A hand or boathook lifts at a small boat by an eye on top of a 20 × 20 mm upright, and this piece leads that pull into the frame. Two rails, 20 mm wide, run fore and aft with their centres 115 mm to each side of the upright and their undersides level with its foot. The rails have 6 mm slots for bracket nuts. The upright's core takes an M5 screw from below. The pull is 320 N straight up, at midspan, in salt spray. Two are made each year.

The best place for this bar is under the rails: an upward pull then presses it against both of them, and the brackets only keep it in position. It is sawn from the slotted 20 × 20 mm 6063-T6 profile, whose slots take the brackets' nuts.

At 250 mm it ends flush with the rails' outer sides. One vertical 5.5 mm hole at the middle passes the upright's screw.

The moment is 320 × 230 / 4 = 18.4 N m. The hole runs through the core between two slots, where it costs little, so about 710 mm³ remains. The stress is 26 MPa against a yield of 170, and the bar bows about 0.2 mm.

CAD program (build123d, mm):

```python
"""Eye bar, drawn on end: z runs along it from one end, and x is up in the boat."""

import functools
from build123d import *

X = Vector(1, 0, 0)
Z = Vector(0, 0, 1)
SIDES = (1, -1)
CLEAR = {2.2: 2.6, 2.5: 2.9, 2.9: 3.3, 3: 3.4, 4: 4.5, 5: 5.5}
TAP_DRILL = {2.5: 2.05, 3: 2.5, 5: 4.2, 6.35: 5.1}
DECK = 340
HULL_Y = 275
STATIONS = (265, 590, 915)
DECK_SCREW_Y = 40
PROFILE = 20
HALF = PROFILE / 2
SLOT = [(3.1, 10), (3.1, 8.2), (5.5, 8.2), (5.5, 6.56), (2.84, 3.9)]
END_THREAD = 14
CROSS_L = 688
RAIL_Y, RAIL_FROM, RAIL_TO = 115, 68, STATIONS[2] + HALF
RAIL_Z = DECK + HALF
STRUT_FROM, STRUT_L = 120, 268  # its lower end
POST_X, POST_L = STATIONS[1], 268
ROD_POST_L = 250
UPRIGHT_L = 184
EYE_BAR_L = 2 * RAIL_Y + PROFILE
CROSSBAR_L = 610
ARM_L = 66
PAN_X = 526
HOUSING_SCREW_X = (0, 26)
CROSS_HOLES = [CROSS_L / 2 + s * HULL_Y + t * DECK_SCREW_Y for s in SIDES for t in SIDES] + [CROSS_L / 2 + s * RAIL_Y for s in SIDES]
STRUT_HOLE = RAIL_Z - STRUT_FROM
ARM_HOLES = [POST_X - HALF - PAN_X - x for x in HOUSING_SCREW_X]


def place(at, z=Z, x=None):
    """A piece's origin at a point, with its z, and if it matters its x, along these directions."""
    return Location(Plane(origin=at, x_dir=x, z_dir=z))


@functools.cache
def profile_section():
    with BuildSketch() as section:
        RectangleRounded(PROFILE, PROFILE, 1)
        with PolarLocations(0, 4):
            Polygon(*[(-x, y) for x, y in SLOT], *SLOT[::-1], align=None, mode=Mode.SUBTRACT)
        Circle(TAP_DRILL[5] / 2, mode=Mode.SUBTRACT)
    return section.sketch


def make_member(length, tapped=(), holes=(), screw=5):
    """A length of profile along z, tapped M5 at these ends and drilled along x at these heights."""
    with BuildPart() as member:
        extrude(profile_section(), length)
        for end in tapped:
            with Locations((0, 0, end)):
                Cylinder(2.5, 2 * END_THREAD, mode=Mode.SUBTRACT)
        for z in holes:
            with Locations(place((0, 0, z), X)):
                Cylinder(CLEAR[screw] / 2, PROFILE, mode=Mode.SUBTRACT)
    return member.part


MEMBER_SIZES = {
    "cross_member": dict(length=CROSS_L, tapped=(0, CROSS_L), holes=CROSS_HOLES),
    "rail": dict(length=RAIL_TO - RAIL_FROM, tapped=(0,), holes=(POST_X - RAIL_FROM,)),
    "strut": dict(length=STRUT_L, tapped=(0,), holes=(STRUT_HOLE,)), "post": dict(length=POST_L, tapped=(0,)),
    "rod_post": dict(length=ROD_POST_L), "eye_bar": dict(length=EYE_BAR_L, holes=(EYE_BAR_L / 2,)),
    "upright": dict(length=UPRIGHT_L, tapped=(0, UPRIGHT_L)), "crossbar": dict(length=CROSSBAR_L, tapped=(0, CROSSBAR_L)),
    "camera_arm": dict(length=ARM_L, holes=ARM_HOLES, screw=4)}

result = make_member(**MEMBER_SIZES['eye_bar'])
```
